- Where: the open end of a strut's barrel. It guides the sliding rod there, holds its wiper, and stops the rod at full stroke.
- Datum: the barrel's end face, z outwards.
- Barrel: bore Ø22, 0.4 mm chamfer at the mouth, external thread M32 × 1.
- A screwed cap closes the end. Its flat inner roof comes to z = 3.5, with a Ø12.6 hole.
- Rod: stainless, Ø11.97. Its Ø18 foot has its top at z = -18.5 in mid stroke and must be stopped after 13.5 mm.
- Wiper: O-ring 12 × 1.5 on the rod.
- Speed 1.5 mm/s; side load is small, since the strut has a ball at each end; 500 N may arrive at the stop.
- Greased, dry room.
- 120 pieces a year.

For a slow, greased stainless rod I use phosphor bronze. All the work is round, so it is turned, with bore, spigot and shoulder in one chucking.

The spigot is Ø21.98 and stands in the same Ø22 bore that guides the rod's inner end, so both guides share an axis. The cap's thread only holds the bush down and has no say in alignment. A Ø29 flange, 3.5 mm thick, fills the space between barrel and cap.

The bore is Ø12.02, 0.05 mm over the rod. The spigot ends at z = -5, which is where the rod's foot must stop. About 82 mm² meets there, so 500 N gives 6 MPa.

The O-ring's seat is a recess in the top, Ø14.4 × 2 mm, closed by the cap, so the ring needs no stretching into a groove. It leaves 1.2 mm for the 1.5 mm cord, a squeeze of about 19%.

The part in build123d (millimetres):

```python
"""Rod bush. z counts along the strut from its lower ball's centre, outwards: the barrel's end face, the brief's z = 0, lies here at z = 171."""

from build123d import *

STROKE, OVERTRAVEL = 12.5, 1  # each way; the limit switches trip halfway through the overtravel
TRAVEL = STROKE + OVERTRAVEL
BARREL_END_Z = 171
BORE_D = 22
BEARING = (6, 17, 6)
BEARING_Z = 106.5
COLLAR_Z = BEARING_Z + 2 * BEARING[2]
LOCK_RECESS = 1
LOCK_ROOF = 3
LOCK_Z = (COLLAR_Z - LOCK_RECESS, COLLAR_Z + LOCK_ROOF)
NUT_L = 12
PISTON_LIP = 1.5
PILOT_PLAY = 0.02
PISTON_Z = LOCK_Z[1] + TRAVEL
NUT_Z = PISTON_Z + PISTON_LIP
ROD_FOOT_T = 4
ROD_FOOT_Z = NUT_Z + NUT_L + ROD_FOOT_T
BUSH_Z, BUSH_FLANGE_D, BUSH_BORE = (ROD_FOOT_Z + TRAVEL, 174.5), 29, 12.02  # its spigot stands in the piston's own bore
WIPER_GROOVE_D = 14.4
WIPER_GROOVE_W = 2


def turned(points):
    """Revolves an outline of (radius, z) about z, into the part being built."""
    revolve(Plane.XZ * Face(Wire.make_polygon(points)), Axis.Z)


(low, high), bore, spigot, r = BUSH_Z, BUSH_BORE / 2, (BORE_D - PILOT_PLAY) / 2, BUSH_FLANGE_D / 2
groove, floor = WIPER_GROOVE_D / 2, high - WIPER_GROOVE_W
with BuildPart() as bush:
    turned([(bore + 0.5, low), (spigot - 0.4, low), (spigot, low + 0.4), (spigot, BARREL_END_Z), (r, BARREL_END_Z), (r, high - 0.4), (r - 0.4, high),
            (groove, high), (groove, floor), (bore, floor), (bore, low + 0.5)])

result = bush.part
```
